- Closes the output end of a small robot joint and passes the gear's torque on: 11 N·m at the peak.
- Datum: back face of the output sleeve; heights inwards, mm.
- Sleeve: bore 52, open at the back. Four M3 screws come through its wall at height 5, and their tips stand out inside.
- Bearing 40 x 52 x 7 in the sleeve: its near face is at 10.0. Only the outer ring turns with the sleeve and must be held there.
- A retaining ring of 43 diameter and a housing nose of 40 stand still inside, down to 7.7.
- Gear cup: boss 17.8 across, 2.3 thick, bore 7, six 3.4 holes on a 12 circle. Its underside must sit at 10.3, centred.
- A lead tube of 5 diameter runs through the middle.
- Six are needed a year, three to a robot.

The piece is a dish: a rim up to the bearing, a boss up to the gear cup, and a thin floor between them that leaves room for the fixed nose. Everything is concentric, so it is turned from 6061-T6 in two chuckings.

The rim is 51.94 mm outside for bonding in the sleeve. Over 10 mm of height, 11 N·m shears the bond at about 0.3 MPa. Four 3.4 mm holes receive the screw tips, which lock the plate if the bond should fail.

Only the outermost 1.8 mm of the rim touches the bearing; the rest is 0.6 mm lower, so it bears on the outer ring alone. The rim's 45 mm inside diameter clears the retaining ring by 1 mm.

The boss matches the cup's 17.8 mm and has six M3 threads. A 6.98 mm spigot centres the cup and stops 0.5 mm below its top. The floor is 2.5 mm thick, and a 5.1 mm hole takes the lead tube.

The model, in build123d:

```python
"""Small output plate. The sleeve's back face, from which the brief counts heights, lies at z = -19.5; inwards is +z."""

import math
from functools import cache
from types import SimpleNamespace
from build123d import *

COLLAR_T = 2.6
SMALL = SimpleNamespace(name="Small", d=58, ratio=100, spline=(40, 5), spline_pcd=35, screw=2.5, screws=6, pitch_d=27.94, cup=17.2, boss=17.8, boss_bore=7, boss_pcd=12, boss_screw=3, hub=(14, 3.6), set_screw=(2, 3),
                        bearing=(40, 52, 7), nose_bore=30, rotor_bearing=(8, 16, 5), pilot=44, lead_r=16.5, motor=SimpleNamespace(od=40, stack=8, ends=3.6, gap_d=25.5, gap=0.4, bore=17, rim=1.5, slots=12, poles=14))
SPLINE_Z = 8
OUTPUT_BEARING_TOP = -2.5
OUTPUT_BACK = -19.5
OUTPUT_SCREW_Z = -14.5
STEM_D = 5
CLEAR = {2: 2.4, 2.5: 2.9, 3: 3.4, 4: 4.5, 5: 5.5, 6: 6.6, 8: 9, 10: 11}
DOWN = (Align.CENTER, Align.CENTER, Align.MAX)
FACE_X = Rot(0, 90, 0)


def circle_of(pcd, count, start=0):
    """Points on a pitch circle."""
    return [(pcd / 2 * math.cos(a), pcd / 2 * math.sin(a)) for a in (math.radians(start + k * 360 / count) for k in range(count))]


def on_level(points, z):
    return [Pos(x, y, z) for x, y in points]


def radial(radius, z):
    """Four places round the z axis that face outward."""
    return [Rot(0, 0, 45 + k * 90) * Pos(radius, 0, z) * FACE_X for k in range(4)]


def outline(points, plane=Plane.XY, radius=0):
    with BuildSketch(plane) as sketch:
        with BuildLine():
            Polyline(*points, close=True)
        make_face()
        if radius:
            fillet(sketch.vertices(), radius)
    return sketch.sketch


def half_section(*points):
    """Radius and height of a turned piece."""
    return outline(points, Plane.XZ)


def drill(places, d, depth):
    """A plain or tapped hole from each place down its z axis."""
    with Locations(*places):
        Cylinder(d / 2, depth, align=DOWN, mode=Mode.SUBTRACT)


def collar_r(size):
    return size.d / 2 + COLLAR_T


def output_screws(size, radius=None):
    return radial(radius or collar_r(size), OUTPUT_SCREW_Z)


def cup_floor(size):
    return SPLINE_Z - size.cup


def boss_t(size):
    return round(0.084 * size.pitch_d, 1)


def output_bearing_z(size):
    return OUTPUT_BEARING_TOP - size.bearing[2]


def plate_spigot(size):
    """Diameter and top of the spigot that centres the flexspline."""
    return size.boss_bore - 0.02, cup_floor(size) + boss_t(size) - 0.5


def output_plate(size):
    """Bonded in the sleeve and locked by the tips of its screws; the rim backs the bearing, the boss carries the flexspline."""
    r, top, rim, hole, (spigot, nose) = size.bearing[1] / 2 - 0.03, output_bearing_z(size), size.bearing[0] / 2 + 2.5, STEM_D / 2 + 0.05, plate_spigot(size)
    with BuildPart() as plate:
        revolve(half_section((hole, OUTPUT_BACK), (r - 0.4, OUTPUT_BACK), (r, OUTPUT_BACK + 0.4), (r, top - 0.4), (r - 0.4, top), (r - 1.8, top), (r - 1.8, top - 0.6), (rim, top - 0.6),
                             (rim, OUTPUT_BACK + 2.5), (size.boss / 2, OUTPUT_BACK + 2.5), (size.boss / 2, cup_floor(size)), (spigot / 2, cup_floor(size)), (spigot / 2, nose), (hole, nose)), Axis.Z)
        drill(on_level(circle_of(size.boss_pcd, size.screws), cup_floor(size)), size.boss_screw, cup_floor(size) - OUTPUT_BACK)
        drill(output_screws(size, r), CLEAR[3], r - rim + 1)
    return plate.part


@cache
def make_small_output_plate():
    return output_plate(SMALL)


result = make_small_output_plate()
```
